Design the side plate of a slewing column that carries a spraying boom. Two such plates stand on a round flange, with a front and a back wall between them. Measure from the flange's top face and the slew axis.

- The plates' outer faces are 150 mm apart.
- The boom's pivot runs in a cross tube of 88 mm outside diameter. Its axis is 174 mm behind the slew axis and 1,124.5 mm up.
- The flange is held by M16 cap screws on a 404 mm circle, with heads 24 mm across; they must stay reachable.
- Worst load at the pivot, for the pair: 60 kN upward with 17 kN toward the rear. Slewing adds 4.5 kN m of twist, and 6.5 at peak.
- 80 a year, for outdoor and underground use.

The pivot lies behind the slew axis, so the plate leans back. It is S355, 9.53 mm thick, laser cut in one outline and welded into a box with the two walls.

The foot is 285 mm long, from 160 mm ahead of the axis to 125 mm behind. Its front corner is then √(160² + 75²) = 177 mm from the axis. The screw heads begin at 190 mm, which leaves 13 mm for the weld and the key. From there the edges run straight to an 82 mm radius round the pivot, so the plate is deepest at the foot.

The hole is 88.4 mm, for the cross tube to slip through and be welded. The narrowest section lies beside it: 62 kN / (2 × (164 − 88.4) × 9.53 mm²) = 43 MPa. That leaves a good reserve for twist and for fatigue at the welds.

The part in build123d (millimetres):

```python
"""Column side, lying flat: x points forward from the slew axis, y up from the flange's top face."""

from functools import cache
from math import asin, atan2, cos, hypot, sin
from build123d import *

T10 = 9.53
T13 = 12.7
T25 = 25.4
WELD_FIT = 0.4
HEAD_BOSS_D = 88
DECK_Z = 451
FACING = 3
SEAT_Z = DECK_Z + T25 - FACING
SLEW_H = 109
FLANGE_Z = SEAT_Z + SLEW_H - FACING + T13 + T25
PIVOT_X = -174
PIVOT_Z = 1742
COLUMN_HEAD_R = 82
COLUMN_FRONT = 160
COLUMN_BACK = -125


def tangent(a, b):
    """Where a band leaves circle a (x, y, r) and meets circle b, counter-clockwise."""
    heading = atan2(b[1] - a[1], b[0] - a[0]) + asin((a[2] - b[2]) / hypot(b[0] - a[0], b[1] - a[1]))
    return [Vector(x + r * sin(heading), y - r * cos(heading)) for x, y, r in (a, b)]


def wrapped(*circles, on=Plane.XY):
    """The outline that a band takes round circles (x, y, r), counter-clockwise; r = 0 is a corner."""
    runs = [tangent(a, b) for a, b in zip(circles, circles[1:] + circles[:1])]
    with BuildSketch(on) as sketch:
        with BuildLine():
            for (start, end), (onward, _) in zip(runs, runs[1:] + runs[:1]):
                Line(start, end)
                if (onward - end).length > 1e-6:
                    TangentArc(end, onward, tangent=end - start)
        make_face()
    return sketch.sketch


def discs(d, points=((0, 0),), on=Plane.XY):
    with BuildSketch(on) as sketch:
        with Locations(*points):
            Circle(d / 2)
    return sketch.sketch


def cut(sketch, depth):
    extrude(sketch, amount=depth, mode=Mode.SUBTRACT)


COLUMN_HEAD = (PIVOT_X, PIVOT_Z - FLANGE_Z, COLUMN_HEAD_R)


@cache
def make_column_side():
    with BuildPart() as side:
        extrude(wrapped((COLUMN_BACK, 0, 0), (COLUMN_FRONT, 0, 0), COLUMN_HEAD), amount=T10)
        cut(discs(HEAD_BOSS_D + WELD_FIT, [COLUMN_HEAD[:2]]), T10)
    return side.part


result = make_column_side()
```
